Twelve magnets in a small outrunner's rotor need a ring behind them that closes their magnetic circuit and holds them against spin. From the face where the ring meets the aluminium bell above, the bell's 12.76 mm spigot reaches 1.4 mm down, and the magnets end at 3.8 mm. They are N52 grade, 2.3 mm wide, 0.7 mm thick and 0.039 g each, with alternating poles. Their backs lie on the same 12.76 mm circle, and the stator is 0.18 mm inside them. The bell's rim is 14 mm across. Top speed is 55,500 rpm. The rotor should be light, as it is carried in flight. The yearly number is 12,000.

The ring has to be magnetic, so it is steel, and a free-cutting grade because it is turned, bored and parted from tube in one chucking. The 12.8 mm bore leaves 0.02 mm for glue round spigot and magnets. The length of 3.8 mm covers the magnets to their lower ends.

The wall is a compromise. Half a magnet's flux, about 1.1 T over 1.15 mm, goes through 0.6 mm of steel at some 2.1 T, so the ring saturates and a little field leaks out. A 1 mm wall would avoid that, but would stand out past the bell and add 0.5 g to each rotor. I keep 0.6 mm, flush with the 14 mm rim.

Strength is no issue. At full speed each magnet pushes out with 8 N, and hoop stress is about 20 MPa with the ring's own mass. The upper edges have 0.15 mm chamfers.

CAD program (CadQuery, mm):

```python
"""Flux ring. It meets the bell at its upper end, z = 7.7; z = 0 is the underside of the motor's foot."""

import cadquery as cq

LEAD_IN = 0.15
BELL_D, RING_Z, RING_T, SEAM_Z = 14, 3.9, 0.6, 7.7

result = (
    cq.Workplane("XY")
    .workplane(offset=RING_Z)
    .circle(BELL_D / 2)
    .circle(BELL_D / 2 - RING_T)
    .extrude(SEAM_Z - RING_Z)
    .faces(">Z")
    .edges()
    .chamfer(LEAD_IN)
)
```
